You are designing the rod that links a valve's piston to its stem. Heights are from the top of the stem with the valve shut.

- Stem: ends in a button 7.95 mm across and 2.5 mm thick, on a 5 mm neck 3 mm long. It must be pushed and lifted, but never twisted or forced sideways. The bonnet below ends at -6.3.
- Housing: 12 mm bore from +12.5 to +19.
- Piston: 12 mm socket from +19.5 to +23.5, with an M5 screw coming down to +16.
- Position flag: 5.6 mm high, centred at +6, its back 5 mm in front of the axis, with an M2 screw.
- A 3 mm bar at +10.9, front to back, must stop the rod turning during assembly.

The push is 1.25 kN, the stroke 2.5 mm, for 10,000 strokes. Air at 12 bar between housing and piston must not escape along the rod. Yearly: 300.

To push and lift without twisting, the lower end is a T-slot claw, open to the rear so that it hooks over the button from the side. The slot is 5.5 mm wide for the neck and 8.5 mm for the button, which gives 0.5 mm of float. Its height leaves 0.1 mm of lash, so the button turns freely.

The push lands on small, rubbing faces, so I use S7 tool steel: turned, milled, hardened and ground to 11.92 mm. It is 28.5 mm long.

Two grooves with 9.6 mm roots take 1.5 mm O-rings squeezed by 20%. One slides in the housing's bore and the other seals in the piston's socket. Under the push, the weakest section is there, around the M5 thread: 53 mm², or 24 MPa.

A flat 5.8 mm high seats the flag squarely. The 3.1 mm cross hole takes the bar, and the M5 tapping drill runs into it.

CAD program (CadQuery, mm):

```python
"""Plunger, the rod between piston and stem.

z = 0 is its lower end, 5 mm below the top of the stem; the front is -Y.
Names ending in _Z are heights above the valve's base, where the top of the stem is at 82.
"""

import math
import cadquery as cq

EDGE = 0.3  # broken edges
DRILL_POINT = 140
STEM_Z = 29.5
STEM_D = 8
STEM_L = 52.5
BUTTON_T = 2.5
WAIST_D = 5
YOKE_Z = 67.5
YOKE_H = 29
FLOOR_T = 4.5
FLOOR = YOKE_H + FLOOR_T
PLUNGER_D, PLUNGER_PLAY, FLAG_SEAT, PLUNGER_FLAT, PLUNGER_GROOVES = 12, 0.08, 5, 5.8, (18.5, 25.5)
CLAW_H, CLAW_FLOAT, CLAW_LASH = 5, 0.5, 0.1  # a T-slot pushes and pulls the stem, but can't twist it
TOMMY_D, TOMMY_Z = 3.1, 92.9  # a bar through housing and plunger keeps the plunger from turning while the piston's screw and the housing's screwed lid are turned
CORD_GROOVE = 2
CORD_DEPTH = 1.2
PISTON_GAP = 0.5
PISTON_SOCKET = 4
PISTON_SCREW = 5
PISTON_TAP = 9.5
PLUNGER_Z = STEM_Z + STEM_L - CLAW_H
CLAW_LIP = CLAW_H - BUTTON_T - CLAW_LASH
PISTON_Z = YOKE_Z + FLOOR + PISTON_GAP
PLUNGER_L = PISTON_Z + PISTON_SOCKET - PLUNGER_Z
FLAG_Z = 88
FLAG_SCREW = 2
FLAG_TAP = 5.5
COARSE = {1.6: 0.35, 2: 0.4, 3: 0.5, 4: 0.7, 5: 0.8}  # thread pitches


def point(d, angle=DRILL_POINT):
    """The height of a drill's point."""
    return d / 2 / math.tan(math.radians(angle / 2))


def tapped(d, length, depth, angle=DRILL_POINT):
    """The cutter for a blind thread, from the origin up."""
    core = d - COARSE[d]
    return (
        cq.Workplane("XZ")
        .polyline([
            (0, 0), (d / 2, 0), (d / 2, length), (core / 2, length),
            (core / 2, depth), (0, depth + point(core, angle)),
        ])
        .close()
        .revolve(360, (0, 0), (0, 1))
    )


plunger = (
    cq.Workplane("XY")
    .circle((PLUNGER_D - PLUNGER_PLAY) / 2)
    .extrude(PLUNGER_L)
    .faces("<Z").edges().chamfer(EDGE)
    .faces(">Z").edges().chamfer(0.5)
)

for z in PLUNGER_GROOVES:
    plunger = plunger.cut(
        cq.Workplane("XY", origin=(0, 0, z))
        .circle(PLUNGER_D / 2)
        .circle(PLUNGER_D / 2 - CORD_DEPTH)
        .extrude(CORD_GROOVE)
    )

for d, z in ((WAIST_D, 0), (STEM_D, CLAW_LIP)):  # the claw, open to the rear
    width = d + CLAW_FLOAT
    plunger = plunger.cut(
        cq.Workplane("XY", origin=(0, PLUNGER_D / 2, z))
        .slot2D(PLUNGER_D + width, width, 90)
        .extrude(CLAW_H - z)
    )

plunger = plunger.cut(
    cq.Workplane("XY")
    .box(PLUNGER_D, PLUNGER_D, PLUNGER_FLAT)
    .translate((0, -FLAG_SEAT - PLUNGER_D / 2, FLAG_Z - PLUNGER_Z))
)  # the flag's flat

plunger = plunger.cut(
    cq.Workplane("XZ", origin=(0, 0, TOMMY_Z - PLUNGER_Z))
    .circle(TOMMY_D / 2)
    .extrude(PLUNGER_D, both=True)
)

piston_thread = (
    tapped(PISTON_SCREW, PISTON_TAP, PLUNGER_Z + PLUNGER_L - TOMMY_Z)
    .rotate((0, 0, 0), (1, 0, 0), 180)
    .translate((0, 0, PLUNGER_L))
)
flag_thread = (
    tapped(FLAG_SCREW, FLAG_TAP, FLAG_TAP + 1.5)
    .rotate((0, 0, 0), (1, 0, 0), -90)
    .translate((0, -FLAG_SEAT, FLAG_Z - PLUNGER_Z))
)

result = plunger.cut(piston_thread).cut(flag_thread)
```
